Inside the gas cart of a coating furnace, two flow controllers and a mixing tank need a table. Measure from the middle of the cart's floor, x right, y to the rear, z up.

The floor has M4 threads at x = -224 and 118, y = -60 and 100. The controllers stand at z = 268. They are 38 mm wide and, with their fittings, 124 mm long, centred at x = -180 and -90, y = -20. Each has two M4 threads in its underside, at (-9, -34.5) and (9, 34.5) from its centre.

The tank's two straps also rest at z = 268. They are held by 3.5 mm tapping screws at x = 10 and 90, y = 106 and 214, and their feet end at y = 222.

The foot of the switchgear plate begins at x = 130, and the cart's frame at x = -270.

Everything on the table weighs about 4 kg. The cart is rolled about indoors. One per machine, 60 a year.

One folded strip does the whole job: a top, two legs and two feet turned outward. I cut it by laser from 1.5 mm galvanised sheet, which needs no coating afterwards inside a dry cart.

The top is 314 mm wide and 320 mm deep. That carries it 8 mm past the controllers' front fittings and 8 mm past the straps' rear feet. If all 40 N stood in the middle, the bending stress would be 40 x 314 / 4 / 120 mm³ = 26 MPa, and the sag about 1.4 mm. The real loads stand nearer the legs.

The feet are 24 mm wide and point outward, so their screws can be driven from above beside the legs. The right foot ends at x = 128, 2 mm before the switchgear plate.

Front and rear stay open. A screwdriver gets under the top that way, because the controllers are screwed on from below through 4.5 mm holes. The straps' tapping screws cut their threads in 2.8 mm holes.

The part in FreeCAD (millimetres):

```python
"""Gas deck."""

import math
import FreeCAD as App
import Part
from FreeCAD import Vector

CLEAR = {3: 3.4, 4: 4.5, 5: 5.5, 6: 6.6, 8: 9}
TAPPING_PILOT = 2.8
CART_Z = 100
CART_TUBE = 30
FLOOR_T = 2
FLOOR_Z = CART_Z + CART_TUBE + FLOOR_T
VALVES_X = (-180, -90, 90)
GAS_DECK_Z, GAS_DECK_X, GAS_DECK_Y, GAS_DECK_T, GAS_DECK_FOOT = 400, (-210, 104), (-90, 230), 1.5, 24
GAS_DECK_SCREWS = [(x, y) for x in (GAS_DECK_X[0] - 14, GAS_DECK_X[1] + 14) for y in (-60, 100)]
MFC_Y = -20
MFC_FEET = ((-9, -34.5), (9, 34.5))
TANK_X = 50
TANK_Y = 160
STRAP_X = (TANK_X - 40, TANK_X + 40)
STRAP_SCREW = 54


def holes(d, start, end, at):
    return [Part.makeCylinder(d / 2, end - start, Vector(x, y, start)) for x, y in at]


def rounded_path(points, radii):
    """Lines through points, with an arc of the given radius at each right-angled corner."""
    edges, last = [], points[0]
    for a, b, c, r in zip(points, points[1:], points[2:], radii):
        u, v = (b - a).normalize(), (c - b).normalize()
        start, end = b - u * r, b + v * r
        middle = b + (v - u) * (r * (1 - math.sqrt(0.5)))
        edges.append(Part.LineSegment(last, start).toShape())
        edges.append(Part.Arc(start, middle, end).toShape())
        last = end
    return [*edges, Part.LineSegment(last, points[-1]).toShape()]


STRAP_SCREWS = [(x, TANK_Y + y) for x in STRAP_X for y in (-STRAP_SCREW, STRAP_SCREW)]
MFC_SCREWS = [(x + dx, MFC_Y + dy) for x in VALVES_X[:2] for dx, dy in MFC_FEET]

high, (left, right), t = GAS_DECK_Z - FLOOR_Z, GAS_DECK_X, GAS_DECK_T

# The section of the folded sheet: inside radii are t, outside radii 2 t
front = GAS_DECK_Y[0]
face = [Vector(x, front, z) for x, z in [
    (right + GAS_DECK_FOOT, t), (right, t), (right, high),
    (left, high), (left, t), (left - GAS_DECK_FOOT, t)]]
back = [Vector(x, front, z) for x, z in [
    (left - GAS_DECK_FOOT, 0), (left + t, 0), (left + t, high - t),
    (right - t, high - t), (right - t, 0), (right + GAS_DECK_FOOT, 0)]]
section = Part.Wire([
    *rounded_path(face, [t, 2 * t, 2 * t, t]),
    Part.LineSegment(face[-1], back[0]).toShape(),
    *rounded_path(back, [2 * t, t, t, 2 * t]),
    Part.LineSegment(back[-1], face[0]).toShape(),
])
deck = Part.Face(section).extrude(Vector(0, GAS_DECK_Y[1] - GAS_DECK_Y[0], 0))

deck = deck.cut(holes(CLEAR[4], 0, high, GAS_DECK_SCREWS + MFC_SCREWS))
deck = deck.cut(holes(TAPPING_PILOT, 0, high, STRAP_SCREWS))

result = deck
Part.show(result)
```
